This part carries a push through the roof of a sealed contact chamber onto a live spring blade, and limits how far the blade is bent.

- Datum: z = 0 is the roof's outer face.
- Guide: 2.5 mm hole from z = 0 down to −4.
- Blade: must be met at z = −4.95 at rest and pushed down 0.9 mm, no further. The roof may serve as the stop.
- Pusher: flat end of a 3 mm plastic pin, at z = 3.5 at rest, pressing with up to 10.4 N.
- Rubber seal: a cuff of 2.7 mm bore and 4.6 mm outside, its top at z = 2.7 when free. It wants 15 to 20% stretch and a light push from above. It is slipped on from the blade's end.
- Clearance: the upper end works in a 6 mm hole.
- 10 million strokes, −10 to +80 °C, coolant above the seal.
- Yearly need: 100,000.

The button touches a live blade, so it must insulate, and its length sets the switching point, so it must keep its size. Glass-filled PBT does both and moulds cheaply.

From below, a 2.3 mm stem runs in the 2.5 mm guide, with its tip rounded at 0.8 mm where it rubs on the blade. At z = 0.9 the stem steps up to 3.2 mm. This shoulder lands on the roof after 0.9 mm and protects the blade. About 1.7 mm² bears there, so 10.4 N gives 6 MPa.

The 3.2 mm land stretches the cuff by 19%. The shoulder's edge is rounded by 0.15 mm so that the cuff slides over it. A 4.8 mm head, 1 mm thick, presses on the cuff's top from z = 2.5. It clears the 6 mm hole by 0.6 mm all round.

The mould opens along the axis and parts on the head's rim, so no seam crosses the land under the seal.

The model, in OpenSCAD:

```openscad
// Button.

$fn = 96;

ROOF_Z = 28;
GUIDE_D = 2.5;
// the blade is drawn flat, IDLE under the button; sprung in, it bows up against it
BUTTON_TRAVEL = 0.9;
BUTTON_Z = 31.5;
BUTTON_D = 3.2;
HEAD_D = 4.8;
IDLE = 0.1;
CUFF_Z = 30.5;
BLADE_T = 0.15;
BLADE_Z = 22.8;
BUTTON_TIP_Z = BLADE_Z + BLADE_T + IDLE;

TIP_R = 0.8;
SHOULDER_R = 0.15;

// Rounded lower outer corner of a half section, from its underside to its side.
function round_corner(x, z, r) =
    [for (i = [0 : $fn / 4]) let (a = -90 + i * 360 / $fn)
        [x - r + r * cos(a), z + r + r * sin(a)]];

// Origin at the tip, which lies at z = -4.95 from the roof's outer face; z points up to the head.
// Names that end in _Z are heights above a level 28 mm below that face.
// The shoulder lands on the roof, which guards the blade; the rubber seal slips on from the tip.
module button() {
    translate([0, 0, -BUTTON_TIP_Z])
        rotate_extrude()
            polygon(concat(
                [[0, BUTTON_TIP_Z]],
                round_corner((GUIDE_D - 0.2) / 2, BUTTON_TIP_Z, TIP_R),
                [[(GUIDE_D - 0.2) / 2, ROOF_Z + BUTTON_TRAVEL]],
                round_corner(BUTTON_D / 2, ROOF_Z + BUTTON_TRAVEL, SHOULDER_R),
                [
                    [BUTTON_D / 2, CUFF_Z],
                    [HEAD_D / 2, CUFF_Z],
                    [HEAD_D / 2, BUTTON_Z],
                    [0, BUTTON_Z]
                ]
            ));
}

button();
```
